At a robot's shoulder, this pin ties the crank to the lower arm through a roller bearing, so that both drives share the load. Depths are from the crank's seat face, toward the arm.
- Crank: bore Ø110, 96 mm long, but cored out wider from 31 to 69; eight M10 threads on Ø156. Above the face, a Ø180 recess is free for 18 mm before the reducer.
- Arm: lip seal for Ø110, from 101 to 111. Then the bearing NU 2217: inner ring 85 × 36, raceway Ø100.5, from 113 to 149. Its rollers stay in the arm, and the ring comes in with the pin. Behind the bearing, Ø110 is free for 11 mm before a sealing cap.
- The ring must be clamped endwise.
- Load: 75 kN across the bearing at rest, 130 kN at peak.
- 150 a year.

Bearing and seal set the diameters, and the load is easily carried. 130 kN at the bearing's middle, 35 mm beyond the crank's bore, bends the Ø110 body by 35 MPa. At the step to Ø85 it is 39 MPa. I turn the pin from 42CrMo4 bar, with all seats in one chucking so that they run true, and grind them.

The Ø109.98 body fills the crank's bore with 0.02 mm of play and runs on as the seal's track. A short Ø98 shoulder stops the inner ring and stays below its raceway, clear of the rollers. The ring's seat is Ø85.04, a press fit. It ends 0.2 mm short of the ring, and three M8 threads in the end hold a plate that clamps the ring.

The flange is Ø176 × 14. Its screws sit in slots 8 mm deep, so their heads end 16 mm up, inside the 18 mm that is free.

The part in CadQuery (millimetres):

```python
"""Crank pin. z = 0 is the crank's seat face and z points away from the arm, so the brief's depths are negative here."""

import math
import cadquery as cq

TIGHT = 0.02
PITCHES = {8: 1.25}
CLEARANCE = {10: 11}
ARM_FAR = 90
FORK_OUT = 246
STUB_FLANGE = 176
STUB_T = 14
STUB_BODY = 110
STUB_SCREWS = 78
LEG_BOSS = 145
BEARINGS = {"NU2217": (85, 150, 36)}

CRANK_BEARING = "NU2217"
CRANK_STUB_Y = ARM_FAR + FORK_OUT - LEG_BOSS
CRANK_LAND = CRANK_STUB_Y - ARM_FAR + 12
CRANK_REACH = CRANK_LAND + BEARINGS[CRANK_BEARING][2] - 0.2
CHAMFER = 0.8

NOTCH_WIDTH = 20
NOTCH_DEPTH = 8
NOTCH_LENGTH = 30

KEEPER_SIZE = 8
KEEPER_R = 26
KEEPER_THREAD = 16
KEEPER_DRILL = 6.7

# The turned pin: bearing seat, land, body and flange, with the standing edges chamfered
seat_r = BEARINGS[CRANK_BEARING][0] / 2 + TIGHT
land_r = 98 / 2
body_r = (STUB_BODY - TIGHT) / 2
flange_r = STUB_FLANGE / 2

pin = (
    cq.Workplane("XZ")
    .polyline(
        [
            (0, -CRANK_REACH),
            (seat_r - CHAMFER, -CRANK_REACH),
            (seat_r, -CRANK_REACH + CHAMFER),
            (seat_r, -CRANK_LAND),
            (land_r - CHAMFER, -CRANK_LAND),
            (land_r, -CRANK_LAND + CHAMFER),
            (land_r, 2 - CRANK_LAND),
            (body_r - CHAMFER, 2 - CRANK_LAND),
            (body_r, 2 - CRANK_LAND + CHAMFER),
            (body_r, 0),
            (flange_r - CHAMFER, 0),
            (flange_r, CHAMFER),
            (flange_r, STUB_T - CHAMFER),
            (flange_r - CHAMFER, STUB_T),
            (0, STUB_T),
        ]
    )
    .close()
    .revolve(360, (0, 0, 0), (0, 1, 0))
)

# Slots from the ring of holes out through the rim
notches = (
    cq.Workplane("XY", origin=(0, 0, STUB_T - NOTCH_DEPTH))
    .polarArray(STUB_SCREWS + NOTCH_LENGTH / 2, 22.5, 360, 8)
    .slot2D(NOTCH_LENGTH + NOTCH_WIDTH, NOTCH_WIDTH)
    .extrude(NOTCH_DEPTH + 3)
)

# Clearance holes for the flange screws
screws = (
    cq.Workplane("XY", origin=(0, 0, -2))
    .polarArray(STUB_SCREWS, 22.5, 360, 8)
    .circle(CLEARANCE[10] / 2)
    .extrude(STUB_T + 4)
)

# Tapped holes for the bearing keeper, in the pin's end
core = KEEPER_DRILL / 2
keeper_depth = KEEPER_THREAD + 3 * PITCHES[KEEPER_SIZE]
tapped = (
    cq.Workplane("XZ")
    .polyline(
        [
            (0, -3),
            (KEEPER_SIZE / 2, -3),
            (KEEPER_SIZE / 2, KEEPER_THREAD),
            (core, KEEPER_THREAD),
            (core, keeper_depth),
            (0, keeper_depth + core * math.tan(math.radians(31))),
        ]
    )
    .close()
    .revolve(360, (0, 0, 0), (0, 1, 0))
    .val()
)
keepers = (
    cq.Workplane("XY", origin=(0, 0, -CRANK_REACH))
    .polarArray(KEEPER_R, 60, 360, 3)
    .eachpoint(lambda loc: tapped.moved(loc), True)
)

result = pin.cut(notches).cut(screws).cut(keepers)
```
